Spilled ink and rinsing solvent leave a coater's cabinet through its 2 mm steel floor, by a silicone hose of 8 mm bore that comes from above, and drip into a drawer below. With the floor's upper face as zero, the floor has an 8.2 mm hole, and the drawer's rim passes 6 mm below zero when it is pulled out sideways. The joint with the floor must be permanent and tight, since mains parts stand nearby, and the passage at least 6 mm wide like the drain before it; 300 a year.

Every surface is round about one axis, so the outlet is turned and drilled from bar. Stainless 304 withstands the solvents and can be welded to the floor; it is passivated before that.

A 12 mm flange, 1.5 mm thick, lies on the floor and covers the 8.2 mm hole by 1.9 mm all round, where the weld goes.

Below the flange an 8 mm nose reaches down 5 mm. It stands 3 mm out of the floor's underside, so liquid drips off its end and doesn't creep along the sheet. The drawer's rim still passes 1 mm below it.

Above, the spigot rises 16 mm. Its last 4 mm form a barb that widens from 7.5 to 9 mm: the hose starts easily, stretches by 1 mm and is held behind the step. The 6 mm bore runs straight through and leaves a 1 mm wall in the 8 mm shank.

The part in CadQuery (millimetres):

```python
"""Drain outlet."""

import cadquery as cq

LEAD_IN = 0.5
DRAIN_BORE = 6
SPIGOT = (8, 16)
SPIGOT_FLANGE = (12, 1.5)
SPIGOT_BARB, DRIP_NOSE = (9, 4), 5  # for a hose of bore 8; the nose reaches through the floor


def spigot_profile():
    """Diameters and heights, from the tip to the flange."""
    (d, length), (flange_d, flange_t), (barb_d, barb_l) = SPIGOT, SPIGOT_FLANGE, SPIGOT_BARB
    return [(d - LEAD_IN, length), (barb_d, length - barb_l), (d, length - barb_l), (d, flange_t), (flange_d, flange_t), (flange_d, 0)]


spigot = (
    cq.Workplane("XZ")
    .polyline([(0, 0), (0, SPIGOT[1])] + [(d / 2, z) for d, z in spigot_profile()])
    .close()
    .revolve(360, (0, 0, 0), (0, 1, 0))
)
nose = cq.Workplane("XY").circle(SPIGOT[0] / 2).extrude(-DRIP_NOSE)

outlet = spigot.union(nose).faces("<Z").workplane(origin=(0, 0, 0)).hole(DRAIN_BORE)

result = outlet
```
